Design a facing plate for the outside of a roller deck's thin aluminium side, to take the heads of four M5 button screws that pull steel bars against the inside. From the centre of a 10 x 34 mm upright slot in that side, which must stay open, the screws lie 38 mm to left and right, 18 mm below and 7 mm above; a bend's radius ends 25 mm below. At most places the lip of a block that carries the tray guide hangs 3.2 mm in front of the side, from 22 to 30 mm above, and needs backing when the guide is pulled outward; the plate is in plain view indoors, and 360 are needed a year.

The gap behind the block's lip sets the thickness. A 3 mm plate leaves 0.2 mm, enough to slip the block on, and the lip then bears on the plate as soon as the guide is pulled and the block tilts.

The outline follows from the rest. It is 92 mm wide, so 8 mm remains beyond the screws' centres and the 9.5 mm heads sit fully on it. It runs from 24 mm below the slot's centre, just clear of the bend's radius, to 29 above, behind the lip.

Under the heads the plate spreads the screws' pull, and it doubles the metal round the slot. Its own slot has the same 10 x 34 mm. That leaves the side's slot open in front, but the steel bars run across behind it and shut it, all but a 0.2 mm gap between them. So that the chain behind can be oiled, the upper bar's designer is asked for a 6 mm hole through that bar, 13 mm above the slot's centre, where the chain runs past. It takes an oiler's thin tube but no finger; a notch as wide as the slot would let one reach the chain, which runs only 17 mm behind the plate's front. The plate's slot leaves at least 1 mm free round that hole. Until the bar has it, the chain can't be oiled from here.

Aluminium 5052-H32 matches the side, so the joint doesn't corrode. The plate is laser-cut, tumbled to take off the burr, and anodised because it shows. Corners are rounded by 2 mm.

The model, in CadQuery:

```python
"""Slotted plate. z is the height above the floor: the slot's centre lies at x = 0, z = 636. The back lies on y = 0, and the front looks toward -y."""

import cadquery as cq

SHEET = 3
SLOTTED_W = 92
SLOTTED_Z = 612
SLOTTED_TOP = 665
OIL_SLOT = (34, 10)
OIL_SLOT_Z = 636
SLOTTED_SCREWS = [(x, z) for x in (-38, 38) for z in (618, 643)]
CLEAR = {3: 3.4, 4: 4.5, 5: 5.5, 6: 6.6, 8: 9, 10: 11}

plate = (
    cq.Workplane("XZ", origin=(0, 0, (SLOTTED_Z + SLOTTED_TOP) / 2))
    .rect(SLOTTED_W, SLOTTED_TOP - SLOTTED_Z)
    .extrude(SHEET)
    .edges("|Y")
    .fillet(2)
)
oil_slot = cq.Workplane("XZ", origin=(0, 0, OIL_SLOT_Z)).slot2D(*OIL_SLOT, 90).extrude(SHEET)
screws = cq.Workplane("XZ").pushPoints(SLOTTED_SCREWS).circle(CLEAR[5] / 2).extrude(SHEET)

result = plate.cut(oil_slot).cut(screws)
```
